This body joins a surveying instrument to its three foot screws; 600 a year. Heights count from the face the instrument stands on, angles from the middle of its socket block.
- Instrument: 100 mm round foot; three 11 mm studs reach to -15.1, radius 38, at 60°, 180° and 300°. Its socket block, 48 wide, overhangs at 0°, down to -0.5; beyond 56 mm from the axis it is wider and hangs to -7. On the axis a 30 mm plummet cap reaches to -8.2, and its laser shines down through the body.
- Foot-screw nuts: 14.04 mm, radius 61, same angles; each carries a 13.8 mm cap from 7 up. Their 17 mm flanges push up at -8, with up to 340 N on one. Knobs below rise to -14.5, their 19 mm hubs to -10.
- Lock plate, 92 x 3, bore 50.4, turns 7° with its underside at -11.1. Wave spring above, 61 x 51 x 2; retaining ring below, 60 mm, three M3 screws on radius 21.
- Lock cam: 10 mm, radial at 240°, axis at -11, from radius 47 outward. Its 3 mm pin, 2.75 off the axis, reaches in to radius 42 and swings over the top. An M3 set screw from below, at radius 53, keeps the cam in.
- Circular level: 16 mm, radius 68, at 150°, on three M2.5 screws.
- Rain, -20 to +50 °C.

Lobes, a lock room below and a dish above make this a casting: A356, investment cast. Only the dish, the seats of nuts and retaining ring, and the holes are machined.

The dish is 100.4 across, and its floor is relieved by 0.6 inside a diameter of 62, so the instrument stands on the outer ring, where it is steadiest. The stud holes are 11.3. A notch 49 wide and 1 deeper than the floor clears the socket block by 0.5.

Each nut is pressed 0.04 into a 14 mm hole, and its flange bears on the metal from below: 340 N on 73 mm² is 4.7 MPa. A 20.5 mm pocket in the lobe takes the flange and, at the low end of travel, the knob's hub.

The lock room is 94 across in a body of 110, so a rim of 8 mm remains to guide the cam. A central boss of 50 centres the lock plate and takes the ring's screws. A small ear carries the level, in a pocket 17 mm across and 9 deep. The screws close the pocket's three holes, so without a drain rain would stand in it up to 9 mm deep and freeze under the level. A 3 mm hole down through the middle of the pocket lets the rain out; it leaves 1 mm to the screws' counterbores.

The part in CadQuery (millimetres):

```python
"""Tribrach body. The face the instrument stands on is at z = 48."""

import math
import cadquery as cq

FOOT_R = 61
FOOT_ANGLES = (60, 180, 300)
BODY_R, BODY_Z, BODY_TOP, LOBE_R, LOBE_W = 55, 33.5, 55.5, 73.5, 26
DISH_D, DISH_Z, NOTCH_W, NUT_Z, NUT_D, CAP_SINK = 100, 48, 49, 40, 14, 0.5
STUD_R = 38
STUD_D = 11
STUD_ANGLES = (60, 180, 300)
LOCK_ANGLE = 240
LOCK_Z = 37
LOCK_T = 3
LOCK_R = 46
CAM_D = 10
LOCK_BOSS_D, LOCK_PIN_R, LOCK_DROP, LOCK_SPRING_D, LOCK_SPRING_L = 50, 44, 0.35, 61, 2
VIAL_AT, VIAL_D, VIAL_Z = (68, 150), 16, 43  # radius and angle of the circular level
PITCH = {3: 0.5}


def polar(r, angle):
    return r * math.cos(math.radians(angle)), r * math.sin(math.radians(angle))


def around(r, count, first=0):
    return [polar(r, first + k * 360 / count) for k in range(count)]


def discs(d, spots, low, high):
    """Upright cylinders of diameter d at the spots, from height low to high."""
    return cq.Workplane("XY", origin=(0, 0, low)).pushPoints(spots).circle(d / 2).extrude(high - low)


def taps(spots, d, low, depth):
    """Threaded holes going up from low; the core drill of a thread goes three pitches further."""
    pitch = PITCH[d]
    return discs(d, spots, low, low + depth).union(discs(d - pitch, spots, low, low + depth + 3 * pitch))


FEET = [polar(FOOT_R, a) for a in FOOT_ANGLES]
LOCK_LOW = LOCK_Z - 0.1  # so that the cam's pin stays in the lock plate through its whole swing
RECESS_Z, RING_Z, RELIEF_D = LOCK_LOW + LOCK_T + 0.5, LOCK_LOW - LOCK_DROP, 62
STUDS = [polar(STUD_R, a) for a in STUD_ANGLES]
VIAL_SPOT = polar(*VIAL_AT)
VIAL_SPOTS = [(VIAL_SPOT[0] + x, VIAL_SPOT[1] + y) for x, y in around(5, 3, 90)]
CAM_GROOVE_Z = 6
CAM_BOSS_R = 8.2
# looks outward along the cam's axis; its second coordinate is up
CAM_PLANE = cq.Plane(
    origin=(0, 0, LOCK_Z),
    xDir=(*polar(1, LOCK_ANGLE + 90), 0),
    normal=(*polar(1, LOCK_ANGLE), 0),
)


def tribrach_outline():
    lobe = (
        cq.Workplane("XY", origin=(0, 0, BODY_Z))
        .polyline([
            (40, -LOBE_W / 2 - 5),
            (LOBE_R, -LOBE_W / 2 + 1),
            (LOBE_R, LOBE_W / 2 - 1),
            (40, LOBE_W / 2 + 5),
        ])
        .close()
        .extrude(BODY_TOP - BODY_Z)
        .edges("|Z and >X")
        .fillet(10)
    )
    body = discs(2 * BODY_R, [(0, 0)], BODY_Z, BODY_TOP).rotate((0, 0, 0), (0, 0, 1), FOOT_ANGLES[0])
    for a in FOOT_ANGLES:
        body = body.union(lobe.rotate((0, 0, 0), (0, 0, 1), a))
    return (
        body.edges("|Z")
        .filter(lambda e: abs(math.hypot(e.Center().x, e.Center().y) - BODY_R) < 0.01)
        .fillet(14)
    )


def tribrach_casting():
    body = tribrach_outline().faces(">Z").edges().fillet(1)

    # ear for the level
    ear_in, ear_out = BODY_R - 4, VIAL_AT[0]
    ear = (
        cq.Workplane("XY", origin=(*polar((ear_in + ear_out) / 2, VIAL_AT[1]), BODY_Z))
        .slot2D(ear_out - ear_in + VIAL_D + 6, VIAL_D + 6, VIAL_AT[1])
        .extrude(DISH_Z + 4 - BODY_Z)
    )
    cam_boss = (
        cq.Workplane(CAM_PLANE)
        .workplane(offset=LOCK_R + 1)
        .center(0, -0.35)
        .slot2D(0.7 + 15, 15, 90)
        .extrude(BODY_R - LOCK_R)
    )
    body = body.union(ear).union(cam_boss)

    body = body.cut(discs(DISH_D + 0.4, [(0, 0)], DISH_Z, BODY_TOP))
    notch = (
        cq.Workplane("XY")
        .box(BODY_R + 8 - 40, NOTCH_W, BODY_TOP - DISH_Z + 1, centered=(False, True, False))
        .translate((40, 0, DISH_Z - 1))
    )
    body = body.cut(notch)
    body = body.cut(discs(RELIEF_D, [(0, 0)], DISH_Z - 0.6, BODY_TOP))  # the instrument stands on the ring outside it

    groove_top = LOCK_LOW + LOCK_T + LOCK_SPRING_L
    groove_r = (LOCK_SPRING_D + 1.2) / 2
    lock_recess = (
        cq.Workplane("XZ")
        .polyline([
            (LOCK_BOSS_D / 2, groove_top),
            (groove_r, groove_top),
            (groove_r, RECESS_Z),
            (LOCK_R + 1, RECESS_Z),
            (LOCK_R + 1, 25),
            (0, 25),
            (0, BODY_TOP),
            (17, BODY_TOP),
            (17, RING_Z),
            (LOCK_BOSS_D / 2, RING_Z),
        ])
        .close()
        .revolve(360, (0, 0, 0), (0, 1, 0))
    )
    body = body.cut(lock_recess)

    # room for the cam's pin
    pin_room = (
        cq.Workplane("XY")
        .box(LOCK_R + 0.7 - (LOCK_PIN_R - 4), 10.4, 5, centered=(False, True, False))
        .edges("|Z")
        .fillet(1)
        .translate((LOCK_PIN_R - 4, 0, LOCK_Z))
        .rotate((0, 0, 0), (0, 0, 1), LOCK_ANGLE)
    )
    return (
        body.cut(pin_room)
        .cut(discs(20.5, FEET, BODY_Z, NUT_Z))
        .cut(discs(NUT_D + 2.5, FEET, BODY_TOP - CAP_SINK, BODY_TOP))
        .cut(discs(VIAL_D + 1, [VIAL_SPOT], VIAL_Z, BODY_TOP))
    )


cam_bore = (
    cq.Workplane(CAM_PLANE)
    .workplane(offset=LOCK_R)
    .circle(CAM_D / 2)
    .extrude(BODY_R + 1 - LOCK_R)
)
cam_screw = taps([polar(LOCK_R + 1 + CAM_GROOVE_Z, LOCK_ANGLE)], 3, LOCK_Z - CAM_BOSS_R, 4.5)

result = (
    tribrach_casting()
    .cut(discs(STUD_D + 0.3, STUDS, RECESS_Z, DISH_Z))
    .cut(discs(NUT_D, FEET, NUT_Z, BODY_TOP))
    .cut(taps(around(21, 3), 3, RING_Z, 6))
    .cut(cam_bore)
    .cut(cam_screw)
    .cut(discs(3, [VIAL_SPOT], BODY_Z, VIAL_Z))  # rain runs out from under the level
    .cut(discs(2.9, VIAL_SPOTS, BODY_Z, VIAL_Z))
    .cut(discs(5, VIAL_SPOTS, BODY_Z, BODY_Z + 2.5))
)
```
